Turning a small pinion must push a microscope's specimen table 75 mm sideways, and this part takes the drive under the table. The pinion is steel, with 17 teeth of module 0.4 and a vertical axis. Its teeth reach from 0.3 to 3.5 mm below the table's flat underside, and a fixed plate passes 3.5 mm below that same face. With the table at its reference position, travel is 65.5 mm one way and 9.5 mm the other. Scanning takes 2 N; forcing the knob at a stop with 100 N mm gives about 30 N. The table is aluminium, and backlash should be adjustable at assembly. Yearly quantity is 1,000, for a dry room.

Only 3.5 mm is free under the table, so I make the rack 3 mm thick and sink its screw heads completely. That leaves 0.5 mm over the passing plate.

The teeth run for 84.2 mm. The travel uses 75 mm, and more than 4 mm remains at each end, so the pinion never works on a broken tooth. Brass flat bar is sawn and counterbored, its teeth are milled with a rack cutter of module 0.4, and it is then nickel plated. It runs well against a steel pinion.

The pinion overlaps the teeth by 2.7 mm. With 30 N at a forced stop the tooth root sees about 30/(2.7 x 0.4 x 0.45) = 62 MPa, which brass bears.

Three M2 screws along the 9 mm wide bar hold it straight. Their holes are 2.4 mm, so the rack can shift 0.2 mm either way. It is pushed into mesh and then tightened.

The model, in build123d:

```python
"""X rack. z = 0 is its lower face, and z = 3 lies against the table's underside.
At the reference position the pinion's axis stands at x = 0, on the +y side."""

from math import pi, radians, tan
from build123d import *

CUT = Mode.SUBTRACT
UP = Rot(0, 0, 0)
DOWN = Rot(180, 0, 0)
CLEAR = {2: 2.4, 2.5: 2.9, 3: 3.4, 4: 4.5}
CAP_HEAD = {2: 3.8, 3: 5.5, 4: 7}


def spots(xs, ys, zs, facing=UP):
    """Places on a grid, each with its z pointing out of the work."""
    return [Pos(x, y, z) * facing for x in xs for y in ys for z in zs]


def sunk(places, depth):
    return [p * Pos(0, 0, -depth) for p in places]


GEAR_M = 0.4
BACKLASH = 0.03
STAGE_RACK_T = 3
X_RACK_SPAN, X_RACK_SCREWS = (-70.4, 13.8), spots((-62, -28, 6), [-4.5], [0], DOWN)


def block(x0, x1, y0, y1, z0, z1, r=0, at=UP, mode=Mode.ADD):
    prism([(x0, y0), (x1, y0), (x1, y1), (x0, y1)], z0, z1, r, at, mode)


def prism(corners, z0, z1, r=0, at=UP, mode=Mode.ADD, taper=0):
    with BuildSketch(Plane(at).offset(z0)) as outline:
        Polygon(*corners, align=None)
        if r:
            fillet(outline.vertices(), r)
    extrude(outline.sketch, z1 - z0, dir=Plane(at).z_dir, taper=taper, mode=mode)


def holes(places, d, depth, above=0):
    with Locations(*sunk(places, (depth - above) / 2)):
        Cylinder(d / 2, depth + above, mode=CUT)


def counterbored(places, d, depth):
    holes(places, CLEAR[d], depth)
    holes(places, CAP_HEAD[d] + 0.5, d)


def rack_gaps(module, span, width):
    """Rack teeth that point to +y from the pitch line y = 0, with a gap at x = 0."""
    pitch, slope = pi * module, tan(radians(20))
    half = pitch / 4 + BACKLASH / 2
    with BuildSketch() as gaps:
        with Locations(*[(k * pitch, 0) for k in range(round(span[0] / pitch), round(span[1] / pitch) + 1)]):
            Polygon(*[(s * (half + y * module * slope), y * module) for s, y in ((-1, -1.25), (1, -1.25), (1, 1.25), (-1, 1.25))], align=None)
    extrude(gaps.sketch, width, mode=CUT)


with BuildPart() as rack:
    block(*X_RACK_SPAN, GEAR_M - 9, GEAR_M, 0, STAGE_RACK_T)
    rack_gaps(GEAR_M, X_RACK_SPAN, STAGE_RACK_T)
    counterbored(X_RACK_SCREWS, 2, STAGE_RACK_T)

result = rack.part
```
